Inside a machine's console, one removable panel carries the electrical gear, about 10 kg. It is wired on the bench and goes in through the doorway.

Datum: middle of the panel. Places are (across, up) in mm, with across counted to the left as seen from the front.

- Doorway: 520 x 618 mm.
- Filter fan behind the doorway, on the left wall: it reaches in to across 240, at heights from 204 to 328.
- Four M6 tapped posts at (±226, ±280).
- M5 screws from the front only:
  - rails: across -202 and 22, at heights 188, -8 and -194
  - inverter: across 95 and 225, at 6 and 226
  - resistor: (170, -69), (170, -269)
  - ducts: (-190, 278), (50, 278), (-190, 98), (10, 98), (-190, -118), (10, -118), (-230, 238), (-230, -118), (50, 238), (50, -118)
- The panel is earthed by an M6 stud with a collar, welded to its front at (100, -124), and metal housings on it should be earthed through their seats.
- 40 a year.

The doorway sets the outline. At 480 x 600 mm the panel passes with 20 mm to spare on each side in width, 10 mm where a duct overhangs its edge, and 9 mm in height, and it still has metal round every hole. Behind the doorway the filter fan reaches in as far as the panel's left edge and leaves no gap. Held 5 mm to the right, the panel passes both fan and doorway with 5 mm to spare. The corners are rounded to 5 mm, so they don't catch on the way in.

Galvanised sheet needs no paint, so metal housings meet conducting zinc. The earth wire is clamped on the collar of the M6 stud, which is welded on after cutting and isn't in the model.

The screws come from the front only, so all 22 fixing holes are tapped M5. A thickness of 3 mm gives nearly four turns of thread, enough for gear that weighs 10 kg in all. The four 6.6 mm corner holes let M6 bolts find their posts.

One laser program cuts the outline and all holes. The panel stays flat, without folded edges.

The model, in OpenSCAD:

```openscad
// Chassis plate. The origin is the middle of its back; y runs across, z up, and the front faces -x.
// The places in the constants count from the console's right side and from the floor; plate() shifts them to the panel's middle.

$fn = 96;

CONSOLE_W = 600;
RIM_T = 3;
CHASSIS = [480, 600];
CHASSIS_R = 5;
CHASSIS_Z = 424;
CHASSIS_BOLTS = [452, 560];
CONSOLE_SCREW = 5;
DIN_L = 240;
DIN_Y = 210;
DIN_Z = [612, 416, 230];
INVERTER_AT = [460, 540];
RESISTOR_HOLES = 200;
RESISTOR_AT = [470, 255];
DUCT_W = 40;
DUCT_Z = [702, 522, 306];
DUCT_Y = [DIN_Y - (DIN_L + DUCT_W) / 2, DIN_Y + (DIN_L + DUCT_W) / 2];  // of the risers
INVERTER_HOLES = [130, 220];
CLEARANCE = 6.6;  // M6
SIDES = [1, -1];

function grid(size, at = [0, 0]) =
    [for (i = SIDES, j = SIDES) at + [i * size[0], j * size[1]] / 2];

// Length, middle [y, z] and way [y, z] of each wiring duct.
RISER = DUCT_Z[0] - DUCT_Z[2];
DUCTS = [
    [DIN_L + DUCT_W, [DIN_Y + DUCT_W / 2, DUCT_Z[0]], [1, 0]],  // Top duct
    [DIN_L, [DIN_Y, DUCT_Z[1]], [1, 0]],                        // Middle duct
    [DIN_L, [DIN_Y, DUCT_Z[2]], [1, 0]],                        // Bottom duct
    for (y = DUCT_Y)                                            // Control duct, Power duct
        [RISER, [y, DUCT_Z[2] + (RISER - DUCT_W) / 2], [0, 1]]
];

// Those of the rails, of the inverter and its resistor, and of the ducts.
CHASSIS_SCREWS = concat(
    [for (z = DIN_Z, s = SIDES) [DIN_Y + s * (DIN_L / 2 - 8), z]],
    grid(INVERTER_HOLES, INVERTER_AT),
    [for (s = SIDES) RESISTOR_AT + [0, s * RESISTOR_HOLES / 2]],
    [for (d = DUCTS, s = SIDES) d[1] + s * d[2] * (d[0] - DUCT_W) / 2]
);

module drill(d, points) {
    for (p = points) translate(p) circle(d = d);
}

module plate() {
    translate([-RIM_T, 0, 0])
        rotate([90, 0, 90])
            linear_extrude(RIM_T)
                difference() {
                    offset(r = CHASSIS_R)
                        square(CHASSIS - 2 * [CHASSIS_R, CHASSIS_R], center = true);
                    drill(CLEARANCE, grid(CHASSIS_BOLTS));
                    translate([-CONSOLE_W / 2, -CHASSIS_Z])
                        drill(CONSOLE_SCREW, CHASSIS_SCREWS);
                }
}

plate();
```
